At each end of the circuit in a battery block, two 18650 cells stand side by side in parallel. Join them and give the pack's lead something to attach to.

- Cell axes are 19.5 apart; each can is 18.4 across. At the plus end only a button 6.6 across is live, with an insulating ring round it.
- The same part must fit plus and minus ends.
- The next tab's edge lies 14.5 from the line through the two cells.
- A film 0.3 thick and the leads lie over it, so it has to be flat and free of burrs.
- It must stay joined to the cells for good, and joining it mustn't heat them through.
- Up to 5 A from each cell, until a 10 A fuse opens.
- Four to a pack, 160,000 a year.

Spot welding heats the cells least. It wants thin metal with some resistance, so I use 0.3 mm steel strip that comes nickel-plated. At 160,000 a year it is blanked and pierced in one stroke, then tumbled so that no burr cuts the film above.

The tab is 10 x 29.5 with corners of radius 2. It reaches 5 past each cell's axis, which covers the 6.6 button with room for the weld, and stays 9.5 away from the next tab. The outline is symmetrical, so it can't go on the wrong way round. There is a 3 mm hole in the middle.

Each half carries 5 A over about 10 mm of 3 mm2 steel. That is 0.45 milliohm and 11 mW, too little to warm the cells.

The part in CadQuery (millimetres):

```python
"""End tab."""

import cadquery as cq

CELL_PITCH = 19.5
TAB_THICK = 0.3
TAB_MARGIN = 5


def cell_tab(columns):
    return (
        cq.Workplane("XY")
        .rect((columns - 1) * CELL_PITCH + 2 * TAB_MARGIN, CELL_PITCH + 2 * TAB_MARGIN)
        .extrude(TAB_THICK)
        .edges("|Z")
        .fillet(2)
        .faces(">Z")
        .workplane(origin=(0, 0, TAB_THICK))
        .hole(2 * 1.5 * columns)
    )


def make_end_tab():
    """Nickel-plated strip that ends a block of cells"""
    return cell_tab(1)


result = make_end_tab()
```
